Two clamps, front and back, squeeze the upper yoke of a 62 kg transformer and take the hooks that lift it. Each lies against a flat core face whose ends are 150 mm from mid-length, and is held by two M8 studs in 10 mm sleeves, 102 mm either side of the middle and 25 mm below the core's top edge, under washers 22 mm across. Near each end a hook with a 10 mm tip pulls up with 155 N and must pass right through; winding leads fill the space from 55 mm below the top edge, overall length may reach 360 mm, and the yearly need is 1,200.

The clamp has to press evenly between studs 204 mm apart and lift beyond the core's ends. A flat 2 mm strip would bow between the studs. Two 10 mm lips turn it into a channel about 24 times as stiff in that direction, so thin DC01 is enough. It is laser-cut, folded twice and zinc-plated.

The channel is 50 mm high, centred on the studs. It ends flush with the core's top and 5 mm above the leads, and leaves 42 mm of flat web for the washers.

The 12 mm lifting holes are 168 mm from the middle. Their inner edges are 12 mm beyond the core, so a hook tip can go through. Length is 356 mm, which leaves 4 mm outside each hole. Lifting bends the web at the stud, 66 mm away: 155 x 66 / 1,560 mm³ = 6.6 MPa. The part is symmetrical, so one drawing serves front and back.

CAD program (CadQuery, mm):

```python
"""Top clamp. Origin at mid-length on the core's face, at stud height, 25 mm below the core's top edge; the lips point away from the core, to +Y."""

import cadquery as cq

CLAMP_L, CLAMP_T, LIP = 356, 2, 10
CHANNEL_H = 50
LIFT_PITCH, LIFT_HOLE = 336, 12
STUD_X, STUD_HOLE = 102, 10.5


def folded(length, t):
    """Bent with an inside radius of one thickness, and its free corners rounded."""
    inside = (
        cq.Workplane("XY", origin=(0, t, 0))
        .box(length, LIP - t, CHANNEL_H - 2 * t, centered=(True, False, True))
        .edges("|X and <Y")
        .fillet(t)
    )
    return (
        cq.Workplane("XY")
        .box(length, LIP, CHANNEL_H, centered=(True, False, True))
        .edges("|X and <Y")
        .fillet(2 * t)
        .cut(inside)
        .edges("|Z and >Y")
        .fillet(t)
    )


clamp = (
    folded(CLAMP_L, CLAMP_T)
    .faces("<Y")
    .workplane(origin=(0, 0, 0))
    .rarray(2 * STUD_X, 1, 2, 1)
    .hole(STUD_HOLE)
    .rarray(LIFT_PITCH, 1, 2, 1)
    .hole(LIFT_HOLE)
)

result = clamp
```
